Two arms of a racing quadcopter meet at its tail, and this piece lies flat across their roots, ties them together and anchors the battery lead. Take the midpoint between the two inner M3 screws as datum: these stand 14.2 mm to either side, and the outer M3 screws 27.1 mm to either side and 11.1 mm further back. All four come up from below. A standoff 6 mm in diameter sits on each inner screw, and a nut 5.5 mm across flats on each outer one. A hard knock on an arm pushes up against that nut with about 280 N. The control boards begin 12 mm ahead of the datum. A cable tie 2.5 mm wide and 1 mm thick must hold the lead near the middle. It works outdoors, and we make 500 a year.

The load is mostly squeeze between arm and nut: 280 N on the nut's ring of about 13 mm² is 22 MPa, which phenolic laminate bears well. It weighs about half as much as aluminium. I rout the piece from 2 mm sheet and tumble it to break the edges.

The plan is a band over all four screws, with a rounded end 8.6 mm wide round each outer one. Its front edge runs 5 mm ahead of the inner screws and stays well clear of the boards.

Behind the middle, two small lugs carry the tie slots, each 2.4 by 4.4 mm and 5.3 mm off centre. The tie goes down one and up the other, with 8.2 mm of laminate between them to pull on.

The screws arrive from below, so the sheet is turned over and each 3.2 mm hole gets a 0.3 mm lead-in on that side.

The model, in build123d:

```python
"""Rear brace. The origin is the middle of the frame, 31.7 mm ahead of the datum; +y points to the tail, and the underside lies at z = 0."""

from math import cos, radians, sin
from build123d import *

BRACE_T = 2
THIN_CHAMFER = 0.2  # round the upper rim
POST_X, POST_Y = 14.2, 31.7
SWEEP = 40.7  # from the crosswise axis
BOLT_PITCH = 17
QUARTERS = [(-1, -1), (1, -1), (1, 1), (-1, 1)]
M3_CLEAR = 3.2
LEAD_IN = 0.3  # on the screw holes, from below
BOLT_SINK_D = M3_CLEAR + 2 * LEAD_IN
BRACE_END, BRACE_END_W, BRACE_END_R = 5, 8.6, 3.8
BRACE_INNER_X, BRACE_INNER_Y, BRACE_INNER_R = 15, 26.7, 7
TIE_X, TIE_Y, TIE_L, TIE_W = 5.3, 37.2, 4.4, 2.4
TIE_LUG = [(11.2, 36.7, 4), (TIE_X, 42.5, 3), (0, 36.6, 3.4)]  # x, y and radius of each corner


def on_arm(along, across=0):
    """A point of the rear right arm, from its inner bolt; across is positive toward the tail."""
    c, s = cos(radians(SWEEP)), sin(radians(SWEEP))
    return POST_X + along * c - across * s, POST_Y + along * s + across * c


def four(x, y):
    """A point in each quarter of the frame."""
    return [(sx * x, sy * y) for sx, sy in QUARTERS]


def both_sides(half):
    """Corners of the right half, followed by their mirror images."""
    return half + [(-x, y, r) for x, y, r in reversed(half) if x]


def outline(corners):
    """A face inside corners (x, y, radius)."""
    with BuildSketch(mode=Mode.PRIVATE) as sketch:
        with BuildLine():
            FilletPolyline([c[:2] for c in corners], radius=[c[2] for c in corners], close=True)
        make_face()
    face = sketch.face()
    return face if face.normal_at().Z > 0 else -face


def upper_rim(plate):
    return plate.faces().sort_by(Axis.Z)[-1].outer_wire().edges()


OUTER_BOLT = on_arm(BOLT_PITCH)
ARM_BOLTS = four(POST_X, POST_Y) + four(*OUTER_BOLT)


def from_below(points):
    """Places on an underside, looking up."""
    return [Location(p, (180, 0, 0)) for p in points]


def brace_half():
    """Corners from the edge that faces the stack round the end over the outer bolt."""
    return [(BRACE_INNER_X, BRACE_INNER_Y, BRACE_INNER_R),
            *[(*on_arm(BOLT_PITCH + BRACE_END, side * BRACE_END_W / 2), BRACE_END_R) for side in (-1, 1)]]


with BuildPart() as brace:
    with BuildSketch():
        add(outline(both_sides(brace_half() + TIE_LUG)))
        # Tie slots
        with Locations((-TIE_X, TIE_Y), (TIE_X, TIE_Y)):
            SlotOverall(TIE_L, TIE_W, rotation=90, mode=Mode.SUBTRACT)
    extrude(amount=BRACE_T)
    chamfer(upper_rim(brace), THIN_CHAMFER)
    with Locations(*from_below(p for p in ARM_BOLTS if p[1] > 0)):
        CounterSinkHole(M3_CLEAR / 2, BOLT_SINK_D / 2, counter_sink_angle=90)

result = brace.part
```
